- Draws a threaded mating sleeve onto an SMA 905 ferrule; stays captive and free to turn.
- Datum: the back of the ferrule's collar, which the nut pulls on. Collar 5.5 mm across, 1.2 mm thick, with a 4.7 mm journal behind it.
- A snap ring, 6.2 mm across, limits backward travel; its front face is 1.47 mm behind the datum.
- The sleeve has a 1/4-36 UNS thread (6.35 by 0.706 mm) with a 0.45 mm lead, and stops 3.6 mm ahead of the datum. At least 3 full turns must engage.
- Once fitted, it must pass through an 8 mm bore.
- Tightened by gloved fingers, up to 0.3 N·m.
- Works in ultra-high vacuum without grease, after bakes at 250 °C.
- Quantity: 1,200 a year.

Stainless threads that are degreased and baked will gall, so the nut is 304 with silver plating, which also suits the vacuum. It is turned, knurled, bored and tapped on the bar.

The 8 mm bore limits the outside. The blank is 7.5 mm, and a diamond knurl raises it to 7.8 mm over 4.6 mm of its length for grip; the front band stays plain.

A lip 0.8 mm thick, bored 4.8 mm, runs on the journal and leaves 0.67 mm of float before the ring. At 0.3 N·m the pull is about 0.3 / (0.2 × 0.00635) = 236 N, which shears the lip at 236 / 14.1 mm² = 17 MPa.

At 7.2 mm long, the mouth reaches 2.8 mm past the sleeve's stop: 3.3 turns after the lead. The thread is 4.8 mm deep and ends 1.6 mm short of the lip, so the tap has room to stop. That space, bored 5.6 mm, holds the collar.

The part in CadQuery (millimetres):

```python
"""Coupling nut. The back of the lip lies on z = 0, the mouth is at the top."""

from math import pi, radians, tan
import cadquery as cq

EDGE = 0.2  # broken edges
SEAT_EDGE = 0.1  # clears the tool radius under a shoulder
THREAD_D = 6.35
NUT_D = 7.8  # over the knurl; passes the 8 mm bore once fitted
NUT_L = 7.2
NUT_LIP_T = 0.8
NUT_LIP_BORE = 4.8
NUT_CORE_D = 5.6
NUT_THREAD_L = 4.8  # the tap stops short of the lip
NUT_BACK_CHAMFER = 0.4
BAND_D = 7.5
BAND_L = 2.2
KNURL_TEETH = 40
KNURL_HELIX = 30
KNURL_GAP = 0.02  # between the feet of two teeth
KNURL_DEPTH = (NUT_D - BAND_D) / 2

wide = pi * BAND_D / KNURL_TEETH
long = wide / tan(radians(KNURL_HELIX))
rows = int(2 * (NUT_L - BAND_L - NUT_BACK_CHAMFER) / long) - 1
diamond = (
    cq.Workplane("YZ")
    .workplane(offset=BAND_D / 2 - KNURL_GAP)
    .polyline([(wide / 2, 0), (0, long / 2), (-wide / 2, 0), (0, -long / 2)])
    .close()
    .offset2D(-KNURL_GAP / 2)
    .extrude(KNURL_DEPTH + KNURL_GAP, taper=45)
)
nut = (
    cq.Workplane("XY")
    .circle(BAND_D / 2)
    .extrude(NUT_L)
    .faces(">Z")
    .edges()
    .chamfer(EDGE)
    .faces("<Z")
    .edges()
    .chamfer(NUT_BACK_CHAMFER - KNURL_DEPTH)
    .faces(">Z")
    .workplane()
    .cboreHole(NUT_LIP_BORE, NUT_CORE_D, NUT_L - NUT_LIP_T)
    .faces(">Z")
    .workplane()
    .hole(THREAD_D, NUT_THREAD_L)
)
nut = nut.edges(cq.selectors.RadiusNthSelector(0)).edges(">Z").chamfer(SEAT_EDGE)

# Diamond knurl
teeth = []
for row in range(rows):
    z = NUT_L - BAND_L - (row + 1) * long / 2
    for tooth in range(KNURL_TEETH):
        angle = (row + 2 * tooth) * 180 / KNURL_TEETH
        teeth.append(diamond.rotate((0, 0, 0), (0, 0, 1), angle).translate((0, 0, z)).val())

result = nut.union(cq.Workplane("XY").newObject(teeth))
```
